- Function: drive a bronze worm wheel at 60:1, to move the gate of a vacuum valve. If the power fails, the gate should stay where it is.
- Wheel: 60 teeth, module 1.25, pressure angle 14.5°, right-hand helix of 4.27°, tip diameter 77.7 mm. Shaft centres are 46 mm apart.
- Lengths run from the wheel's axis, along the worm:
  - two ball bearings, 8 x 22 x 7 mm, with inner faces 29 mm either side
  - a coupling hub, 8 mm bore and 9 mm long, ending at 99.5 mm on the motor's side, with an M4 set screw.
- Room: it is put in endwise through a 22 mm bore. Beyond the upper bearing it passes a 10 mm hole.
- Loads: up to 1.2 N m from the motor when slow, 450 rpm at most. Seating the gate takes 9 N m at the wheel, so 9 / 0.0376 = 239 N of end thrust.
- Greased, in air at 10 to 60 °C.
- 300 a year.

Sixty teeth and 60:1 call for a single thread. Its lead is 3.94 mm on a 16.8 mm pitch diameter, an angle of 4.27°, so the wheel cannot drive it back if friction exceeds about 0.07. Holding under vibration remains to be tested.

The thread slides on bronze under load, so the worm is the hard partner: 42CrMo4, turned, threaded, nitrided and ground. The threaded part is 28 mm long with bevelled ends, and its 24 mm at full height cover most of the 27.4 mm over which the wheel's tips can reach. Its 19.3 mm outside diameter passes the 22 mm bore.

On both sides a 12 mm neck, thinner than the 13.7 mm thread root, lets the threading tool run out. Its ends are the bearings' shoulders, 58 mm apart.

The bearing seats are 8.005 mm. Above the upper one the stem drops to 7.96 mm, so that bearing slides down freely until it reaches its seat. A 10 mm long flat at the top takes the coupling's set screw. Torsion in the stem is about 12 MPa at 1.2 N m.

The part in CadQuery (millimetres):

```python
"""Worm."""

from math import cos, pi, radians, tan
import cadquery as cq

FIRM = 0.005
CENTRES = 46
MODULE = 1.25
TEETH = 60
PRESSURE = 14.5
HELIX = 4.27
PITCH_R = MODULE * TEETH / 2 / cos(radians(HELIX))
LEAD, WORM_R, WORM_L, WORM_ROOT = 2 * pi * PITCH_R / TEETH, CENTRES - PITCH_R, 28, 1.2
WORM_BEARING, WORM_SEAT, WORM_TOP = (8, 22, 7), 29, 99.5  # 608
COUPLING_HUB = 9
SHAFT_FLAT = 3.5


def section(outside):
    """The half section of a turned piece."""
    inside = [(0, outside[-1][1]), (0, outside[0][1])]
    return cq.Workplane("XZ").polyline([(d / 2, z) for d, z in outside + inside]).close()


WORM_TIP, JOURNAL, WORM_END = 2 * (WORM_R + MODULE), WORM_BEARING[0], WORM_SEAT + WORM_BEARING[2]
WORM_FIT = JOURNAL + FIRM
WORM_OUTSIDE = [(JOURNAL - 1, -WORM_END), (WORM_FIT, 0.5 - WORM_END), (WORM_FIT, -WORM_SEAT), (12, -WORM_SEAT), (12, -WORM_L / 2),
                (WORM_TIP - 6, -WORM_L / 2), (WORM_TIP, 2 - WORM_L / 2), (WORM_TIP, WORM_L / 2 - 2), (WORM_TIP - 6, WORM_L / 2), (12, WORM_L / 2),
                (12, WORM_SEAT), (WORM_FIT, WORM_SEAT), (WORM_FIT, WORM_END + 1), (JOURNAL - 0.04, WORM_END + 2),
                (JOURNAL - 0.04, WORM_TOP - 0.5), (JOURNAL - 1, WORM_TOP)]

root, deep = WORM_R - 1.25 * MODULE, 2.4 * MODULE
wide = WORM_ROOT / 2 + deep * tan(radians(PRESSURE))
helix = cq.Workplane(obj=cq.Wire.makeHelix(LEAD, LEAD, WORM_R))
turn = (
    cq.Workplane("XZ")
    .polyline([(root, -WORM_ROOT / 2), (root + deep, -wide), (root + deep, wide), (root, WORM_ROOT / 2)])
    .close()
    .sweep(helix, isFrenet=True)
)

part = section(WORM_OUTSIDE).revolve(360, (0, 0, 0), (0, 1, 0))
for k in range(-4, 4):
    part = part.cut(turn.translate((0, 0, k * LEAD)))

flat = cq.Workplane(origin=(SHAFT_FLAT, 0, WORM_TOP - COUPLING_HUB - 1)).box(
    2, JOURNAL, COUPLING_HUB + 1, centered=(False, True, False)
)
result = part.cut(flat)
```
